The shaft ties a drone motor's rotor to its two bearings; the propeller's torque does not pass through it. Take the propeller face as zero.

The rotor's collar has a 2.0 mm bore from 0 to 2.8, and the shaft must hold in it without standing out of the propeller face, below zero. Two bearings with 2.0 mm bores follow, from 3.25 to 5.75 and from 7.75 to 10.25; their inner rings are 2.8 mm across. The shaft has to keep the collar's end and the first ring apart. Beyond the second ring come a 0.2 mm washer and a DIN 6799 size 1.5 clip, 0.4 mm thick, with 0.08 mm of end play. The clip needs 0.8 mm of shaft beyond its groove.

Thrust pulls the rotor off with 1.5 N, and a knock pushes it sideways with 20 N at 3.2. The shaft may end at 13 at most. Yearly need: 500,000.

A flange fills the space between collar and bearing: 2.8 mm across, so it touches only the inner ring, and 0.45 mm thick. Cold heading forms it on drawn wire, which saves turning the whole shaft down from 2.8 mm bar. The ends and the groove are turned. The stainless steel 420 is then hardened and ground on both sides of the flange.

The seat is 2.015 mm, a press fit in the collar, with a 0.25 mm chamfer to start it. The journal is 1.99 mm and slides through the bearings.

The knock acts 1.3 mm outside the first bearing's centre: 26 N·mm, or 34 MPa, which is low for hardened steel.

The clip's groove is 1.5 mm across and runs from 10.48 to 10.93, which gives the end play. A length of 11.8 mm leaves 0.87 mm beyond it.

CAD program (build123d, mm):

```python
"""Shaft."""

from build123d import *

COLLAR_H = 2.8
STACK_Z = 3.1
BEARING_W = 2.5
INNER_RING_D = 2.8
WASHER_T = 0.2
CLIP_T = 0.4
FACE_Z = 10.4  # mounting face
LEAD_IN = 0.15
TUBE_END_Z = STACK_Z
NEAR_BEARING_Z = FACE_Z - LEAD_IN - BEARING_W
FAR_BEARING_Z = TUBE_END_Z + LEAD_IN
SHAFT_L, SHAFT_CHAMFER = 11.8, 0.15
JOURNAL_D, SHAFT_SEAT_D = 1.99, 2.015  # slides in the bearings; pressed into the collar
SEAT_CHAMFER = 0.25
FLANGE_D, FLANGE_EDGE_R = INNER_RING_D, 0.1  # stops on the collar's end, and bears on the far inner ring
GROOVE_D, GROOVE_W = 1.5, 0.45  # DIN 6799 size 1.5, which wants 0.8 of shaft beyond the groove
END_PLAY = 0.08  # between flange and clip; the washer's thickness is picked to give it
GROOVE_Z = NEAR_BEARING_Z + BEARING_W + WASHER_T + END_PLAY + CLIP_T - GROOVE_W

with BuildPart() as shaft:
    with BuildSketch(Plane.XZ) as half:
        seat, flange, journal = SHAFT_SEAT_D / 2, FLANGE_D / 2, JOURNAL_D / 2
        Polygon((0, 0), (seat, 0), (seat, COLLAR_H), (flange, COLLAR_H), (flange, FAR_BEARING_Z), (journal, FAR_BEARING_Z), (journal, SHAFT_L), (0, SHAFT_L), align=None)
        fillet(half.vertices().group_by(Axis.X)[-1], FLANGE_EDGE_R)
        chamfer(half.vertices().sort_by_distance((seat, 0))[0], SEAT_CHAMFER)
        chamfer(half.vertices().sort_by_distance((journal, SHAFT_L))[0], SHAFT_CHAMFER)
        with Locations((GROOVE_D / 2, GROOVE_Z)):
            Rectangle(GROOVE_D, GROOVE_W, align=Align.MIN, mode=Mode.SUBTRACT)
    revolve(axis=Axis.Z)

result = shaft.part
```
